- Gives a keyboard its middle slope. It folds inside a larger leg and turns on that leg's pins.
- Datum: pivot axis, folded forwards, z up.
- Pins Ø4, from x = ±12.75 out to the larger leg's arms, which are 33 apart inside. The larger leg's crossbar starts 18 forwards, and a fingernail must fit in before it.
- Two lugs of the larger leg, 10 to 13.5 forwards, from x = ±14.5 outwards, undersides at z = −1.9: they stop this leg when folded and carry it out.
- A sprung nose, radius 0.9, 11.9 wide, at x = 0, z = 3.5 above the axis. It must click at both ends of the swing.
- Opens 120° onto a flat 3.5 mm from the axis, lying 4.9 to 7.2 along the leg.
- Rubber foot 14 x 4 x 5, its edge 12.8 below the axis when open.
- 50 N on the foot; indoor use; 60,000 a year.

Three arms share the work: the outer two hold the pins and the middle one carries the detent cam. The leg is 32.5 mm wide, which leaves 0.25 mm on each side.

The eyes open away from the foot, so desk load presses them onto the pins. Their mouths are 3.4 mm for a 4 mm pin, and a slit that reaches 4 mm from the pivot lets the jaws spread as they snap on. Slides form eyes and slits in the ABS moulding.

The crossbar lies 5 to 9 mm from the pivot, so it lands on the stop itself and the arms see little bending. The cam's two corners lift the nose by 0.9 and 1.05 mm.

A lip 1.5 mm thick runs on to 14.5 mm. It backs the foot, passes under the lugs and leaves a 3.5 mm nail gap before the larger leg. Small holes core out the thick joints of arms and crossbar.

The model, in CadQuery:

```python
"""Short leg."""

from math import cos, radians, sin
import cadquery as cq

DRAFT = 1
RIB = 1.2
LEG_T = 7
LEG_PIN = 4
LEG_PLAY = 0.25
LEG_ARM = 3.5
LEG_BAR = 4
PIN_PLAY = 0.1
EYE_CATCH = 0.6
EYE_SLIT = 8
GRIP_L = 5.5
GRIP_T = 1.5
LONG_LEG_W, SHORT_LEG_L = 40, 9  # lengths run from the pivot to the tip's seat
CAM_CORNERS, CAM_R = ((3.75, -8), (3.6, 68.5)), 0.8  # radius and angle of the corner that holds a leg open, and folded
SHORT_LEG_W = LONG_LEG_W - 2 * (LEG_ARM + LEG_PLAY)


def leg(width, length, window_w, window_x, cam_w):
    """A leg about its pivot: arms with a detent cam on the heel, a crossbar, and a lip for the finger that also backs the tip."""
    outer_l = length + GRIP_L + 2 * LEG_T
    window_l = length + 3 * LEG_T
    opening = cq.Sketch().rect(window_w, window_l).vertices().fillet(1).reset()
    outline = (
        cq.Sketch()
        .push([(0, outer_l / 2 - length - GRIP_L)])
        .rect(width, outer_l)
        .reset()
        .vertices()
        .fillet(2)
        .reset()
        .push([(x, LEG_BAR - length + window_l / 2) for x in window_x])
        .face(opening, mode="s")
        .reset()
    )
    body = cq.Workplane("XY").placeSketch(outline).extrude(LEG_T, taper=DRAFT).mirror("XY", union=True)

    top, seat = LEG_T / 2, GRIP_T - LEG_T / 2
    side = (
        cq.Workplane("YZ")
        .polyline([(0, -top), (0, top), (0.05 - length, top), (-length, seat), (-2 * length, seat), (-2 * length, -top)])
        .close()
        .extrude(width, both=True)
    )
    heel = cq.Workplane("YZ").circle(LEG_T / 2).extrude(width, both=True)
    cam = (
        cq.Workplane("YZ")
        .polyline([(0, 0)] + [(r * cos(radians(a)), r * sin(radians(a))) for r, a in CAM_CORNERS])
        .close()
        .offset2D(CAM_R)
        .extrude(cam_w / 2, both=True)
    )
    return body.intersect(side.union(heel).union(cam))


def leg_eye():
    """The slit eye that snaps on a pin of the long leg."""
    return (
        cq.Sketch()
        .circle(LEG_PIN / 2 + PIN_PLAY)
        .push([(LEG_T / 2, 0)])
        .rect(LEG_T, LEG_PIN - EYE_CATCH)
        .reset()
        .slot(EYE_SLIT - RIB, RIB)
        .clean()
    )


window = (SHORT_LEG_W - 3 * LEG_ARM) / 2

# The middle arm carries the cam, the outer arms the eyes
short_leg = leg(SHORT_LEG_W, SHORT_LEG_L, window, [side * (window + LEG_ARM) / 2 for side in (-1, 1)], 2 * LEG_ARM)
eye = cq.Workplane("YZ", origin=(LEG_ARM, 0, 0)).placeSketch(leg_eye()).extrude(SHORT_LEG_W)
short_leg = short_leg.cut(eye).cut(eye.mirror("YZ"))

# cored out where the arms meet the crossbar
cores = (
    cq.Workplane("XY", origin=(0, 0, LEG_T / 2))
    .pushPoints([(side * (SHORT_LEG_W - LEG_BAR) / 2, LEG_BAR / 2 - SHORT_LEG_L) for side in (-1, 0, 1)])
    .circle(LEG_BAR / 2 - RIB)
    .extrude(GRIP_T - LEG_T, taper=DRAFT)
)
result = short_leg.cut(cores)
```
